- Closes the moving end of a bronze signal bellows and passes its thrust to a beam.
- Bellows: soldered on; neck 9.0 mm inside, folds 13.6 mm outside, 14.3 mm long as fitted. A spigot of the fixed end enters its far end by 1.5 mm.
- Beam: web 0.9 mm thick with a 3.2 mm hole, and 14 mm between its flanges.
- Thrust: up to 21 N at 207 kPa, always toward the beam.
- The beam's hold must not twist the bellows, and must come off without unsoldering.
- The air in the bellows, fed through a capillary, damps the beam. The less air, the stiffer that cushion.

Solder and a turned shape both suit brass. An 11 mm disc, 2 mm thick, bears on the beam and carries the thrust by plain contact. A spigot of 8.9 mm, 1.5 mm long, enters the bellows' neck and leaves 0.05 mm all round for solder.

A screwed joint would twist the thin folds as it was tightened. Instead a 3 mm stud passes through the beam and takes a standard clip in a 2.3 mm groove, with 0.2 mm of play in all, half of it between clip and groove. The thrust keeps that play closed.

The rest is filler: a 7.6 mm plug that reaches 11.6 mm into the bellows. Beyond the spigot it displaces about 460 mm³ of air, clears the folds by 0.7 mm a side and stops 1.2 mm from the far spigot.

The model, in CadQuery:

```python
"""Bellows cap. z = 0 on the beam, which always presses on it; a clip keeps its stud there, so that nothing twists the bellows. The filler stiffens the air cushion that damps the beam."""

import cadquery as cq

SHEET = 0.91
LEAD_IN = 0.3
STUD_CLIP = (2.3, 6, 0.6)
BELLOWS_NECK = 9
FOOT_SPIGOT = 1.5
CAP_D, CAP_T, CAP_FILLER, CAP_STUD, CAP_PLAY, SOLDER_GAP = 11, 2, (7.6, 11.6), (3, 2.8), 0.1, 0.1


def barrel(d, z0, z1):
    return cq.Workplane("XY", origin=(0, 0, z0)).circle(d / 2).extrude(z1 - z0)


spigot, groove = BELLOWS_NECK - SOLDER_GAP, -SHEET - CAP_PLAY
cap = (
    barrel(CAP_STUD[0], -CAP_STUD[1], 0).faces("<Z").edges().chamfer(LEAD_IN)
    .cut(barrel(CAP_STUD[0], groove - STUD_CLIP[2] - 0.1, groove))
    .union(barrel(STUD_CLIP[0], -CAP_STUD[1], 0))  # groove for E-clip DIN 6799 2.3
    .union(barrel(CAP_D, 0, CAP_T).faces("<Z").edges().chamfer(LEAD_IN))
    .union(barrel(spigot, CAP_T, CAP_T + FOOT_SPIGOT).faces(">Z").edges().chamfer(LEAD_IN))
    .union(barrel(CAP_FILLER[0], CAP_T, CAP_T + CAP_FILLER[1]).faces(">Z").edges().chamfer(LEAD_IN))
)

result = cap
```
